Rubber buffers stop the travel and lift axes of a palletizing robot past their limit switches. Each needs something small and firm to sit on or to strike.

- Buffer: 40 mm diameter, with an M8 stud 11 mm long. Its axis lies 33 mm from the lug's foot.
- Four lugs stand out from the mast's cross plates and stop the lift, two at each end. Two carry the travel buffers, and two on the frame are struck by them. The two that carry them are welded by their backs to the edges of an 8 mm steel arm, which lies right behind the buffer's axis.
- Worst load: the lift drives down at its peak of 11 kN with 265 kg on it. Two lugs share that, 6.8 kN each on the buffer's axis.
- At the travel buffers there is 33 mm of room beyond the axis and 28 mm to either side.
- One design for all places: 960 a year.

One flat plate serves all eight places, laser-cut from 12 mm S235 and welded on.

The lift sets the thickness. At the foot, 6.8 kN on a 33 mm lever bends a section of 50 x 12 mm: 224 N m / 1,200 mm³ = 187 MPa, under the yield of 235. With 10 mm plate it would be 269 MPa, past yield.

The plate is 50 mm wide and 58 mm high, so the buffer's 40 mm face lies wholly on it with 5 mm to spare at the sides and the top. Beyond the axis it takes 25 of the 33 mm. The two top corners are rounded to 8 mm.

The M8 thread on the buffer's axis takes the whole 11 mm stud. It is tapped after welding, so heat and spatter don't spoil it, except on the two lugs that carry the travel buffers. There the arm closes the hole's back, and even a bottoming tap would leave the last 2 of the 12 mm without full thread: the stud would jam before the buffer seats. These two are tapped right through before welding. The weld stays 5 mm clear of the hole, a screw in the thread keeps spatter out, and a tap cleans it afterwards.

The model, in CadQuery:

```python
"""Buffer lug."""

import cadquery as cq

BELT_RISE = 33  # the buffer's axis over the lug's foot
LUG_W = 50
LUG_H = 58
LUG_T = 12

result = (
    cq.Workplane("XY")
    .box(LUG_W, LUG_H, LUG_T, centered=(True, False, False))
    .edges("|Z and >Y")
    .fillet(8)
    .cut(cq.Workplane("XY").center(0, BELT_RISE).circle(8 / 2).extrude(LUG_T))
)
```
